The crossbar of a small gantry, carrying a horizontal axis on its front. Datum: x from the middle between the rails, y to the rear from the axis's base plane, z up from the feet.

- Feet centred at x = ±195, y = -27, each with four M5 at ±28 in x and ±18 in y. The left foot also has two 5 mm dowels at ±28 in x. The rails' spacing varies by a few tenths.
- Axis: M6 threads at x = 85, -45, -175, z = 26 and 76; 5 mm dowels at x = 115 and -205, z = 26. It covers z = 14.5 to 87.5. Its motor is folded back behind the web, x = -272 to -202, z = 31 to 71, from y = 9.5 on; the motor's plate passes the beam's left end at x = -272.
- Cable trough on top at z = 87.5: M3 at x = -15, 110, 200, y = 4.
- Chain bracket behind: M4 at x = -248 and -218, z = 80.
- 8.3 kg travels along it, up to 183 mm ahead of the datum.
- Walls at x = -385 and 365.
- 60 a year.

The feet want a horizontal face and the axis a vertical one, so the section is an angle: web 8 x 87.5 mm, flange 10 mm thick reaching 58 mm forward. Extruded 6063 gives it in one piece. The underside and the web's front are then milled square to each other, because they aim the axis.

With 81 N at mid-span the web alone bends about 0.003 mm. Twist is the weaker side of an open angle: with those 81 N 183 mm ahead, the bare beam turns 1.6 mrad at mid-span and the load sinks 0.3 mm. The axis bolted along the web helps there; by how much isn't worked out, so the sag at mid-span is to be measured on the first one.

Dowel holes and 5.5 mm screw holes fix the left side. The right side gets 6.5 mm holes, to take up the rails' spacing. The inner fillet is only 3 mm, so that 10 mm washers on the rear screws sit flat. The axis leaves 4.5 mm over the flange: a washer and a button head take 3.75 mm, a socket head wouldn't fit. These screws are tightened before the axis goes on.

It runs from x = -262 to 272. The left end just covers the chain bracket and stops 10 mm short of the motor's plate; the web's back clears the motor by 1.5 mm. There are also two shallow grooves along the front and six spare 6.6 mm holes at the right.

The model, in OpenSCAD:

```openscad
// Beam. Its origin is the brief's datum; BRIDGE_Y, BEAM_Y, BEAM_Z, Y_START, Y_AXIS_Z and X_BRACKET_Z are places in the whole machine.

$fn = 96;
eps = 0.01;

PITCH_M3 = 0.5;  // ISO coarse thread
CORE_M3 = 2.5;
CLEARANCE_M5 = 5.5;
CLEARANCE_M6 = 6.6;
RUN_OUT = 2.5;  // pitches of core hole under a blind thread
FIT = 0.02;  // a dowel's hole is so much under or over size
LEAD_IN = 0.4;

function around(size) = [-size / 2, size / 2];

AXIS_W = 73;
FAR_REST = 51;
BASE_PITCH = 50;
LONG_BASE = [73, 203, 333];
LONG_PINS = [43, 363];
PIN_Y = BASE_PITCH / 2;
END_T = 12;
SLIDER_TOP = 66;
TABLE_SCREWS = [for (x = around(36), y = around(56)) [x, y]];  // a foot's screws and dowels: along its rail, across it
TABLE_DOWELS = [for (y = around(56)) [0, y]];
RAIL_SPAN = 390;
X_AT = 200;
BRIDGE_Y = END_T + FAR_REST + X_AT;  // the feet's middle
FOOT_T = 10;
BEAM_Y = 290;  // the web's front
BEAM_Z = SLIDER_TOP + FOOT_T;  // the flange's underside
BEAM_FROM = -262;
BEAM_TO = 272;
WEB_T = 8;
FLANGE_T = 10;
FLANGE_W = 58;
BEAM_FILLET = 3;
WEB_SEAMS = [31, 70];  // two grooves along the web's front
SEAM_W = 1.2;
SEAM_DEEP = 0.6;
Y_START = 158;  // the right end of the axis's body, without its 12 mm end block
Y_AXIS_Z = 127;  // its middle's height
BEAM_H = Y_AXIS_Z + AXIS_W / 2 - BEAM_Z;
LINK_P = 35;
CHAIN_BEND = 8;  // links in the chain's half turn
TROUGH_SCREWS = [-15, 110, 200];
X_BRACKET_Z = round(10 * LINK_P / tan(90 / CHAIN_BEND)) / 10;  // its top
X_BRACKET_SCREWS = [for (x = [-248, -218]) [x, -20]];

function table_spots(side, spots, z) =
    [for (p = spots) [side * RAIL_SPAN / 2 - p[1], BRIDGE_Y + p[0] - BEAM_Y, z]];

// Turns of a hole's mouth, from +Z to the face it opens to
UP = [0, 0, 0];
DOWN = [180, 0, 0];
BACK = [-90, 0, 0];
FRONT = [90, 0, 0];

module at(spots, way) {
    for (spot = spots)
        translate(spot) rotate(way) children();
}

module drilled(d, depth) {
    translate([0, 0, -depth - eps]) cylinder(d = d, h = depth + 2 * eps);
}

module reamed(d, depth) {
    drilled(d, depth);
    translate([0, 0, -LEAD_IN])
        cylinder(r1 = d / 2, r2 = d / 2 + LEAD_IN + eps, h = LEAD_IN + eps);
}

module tapped_blind(d, core, pitch, depth) {
    translate([0, 0, -depth]) cylinder(d = d, h = depth + eps);
    translate([0, 0, -depth - RUN_OUT * pitch])
        cylinder(d = core, h = depth + RUN_OUT * pitch + eps);
}

module beam_holes() {
    // driven side
    at(table_spots(-1, TABLE_SCREWS, FLANGE_T), UP) drilled(CLEARANCE_M5, FLANGE_T);
    // guided side: wide, to take up the span between the two rails
    at(table_spots(1, TABLE_SCREWS, FLANGE_T), UP) drilled(6.5, FLANGE_T);
    // dowels: they square the bridge
    at(table_spots(-1, TABLE_DOWELS, 0), DOWN) reamed(5 + FIT, FLANGE_T);
    // pins
    at([for (x = LONG_PINS) [Y_START - x, 0, Y_AXIS_Z - BEAM_Z - PIN_Y]], FRONT)
        reamed(5 - FIT, WEB_T);
    // axis
    at([for (x = LONG_BASE, z = around(BASE_PITCH)) [Y_START - x, WEB_T, Y_AXIS_Z - BEAM_Z + z]], BACK)
        drilled(CLEARANCE_M6, WEB_T);
    // spare
    at([for (x = [178, 214, 258], z = [20, 65]) [x, WEB_T, z]], BACK)
        drilled(CLEARANCE_M6, WEB_T);
    // trough
    at([for (x = TROUGH_SCREWS) [x, WEB_T / 2, BEAM_H]], UP)
        tapped_blind(3, CORE_M3, PITCH_M3, 8);
    // bracket
    at([for (p = X_BRACKET_SCREWS) [p[0], WEB_T, X_BRACKET_Z + p[1] - BEAM_Z]], BACK)
        drilled(4, WEB_T);
}

module beam_section() {
    difference() {
        offset(r = -BEAM_FILLET) offset(delta = BEAM_FILLET)
            polygon([[-FLANGE_W, 0], [WEB_T, 0], [WEB_T, BEAM_H],
                     [0, BEAM_H], [0, FLANGE_T], [-FLANGE_W, FLANGE_T]]);
        for (z = WEB_SEAMS)
            translate([0, z]) square([2 * SEAM_DEEP, SEAM_W], center = true);
    }
}

difference() {
    translate([BEAM_FROM, 0, 0]) rotate([90, 0, 90])
        linear_extrude(height = BEAM_TO - BEAM_FROM) beam_section();
    beam_holes();
}
```
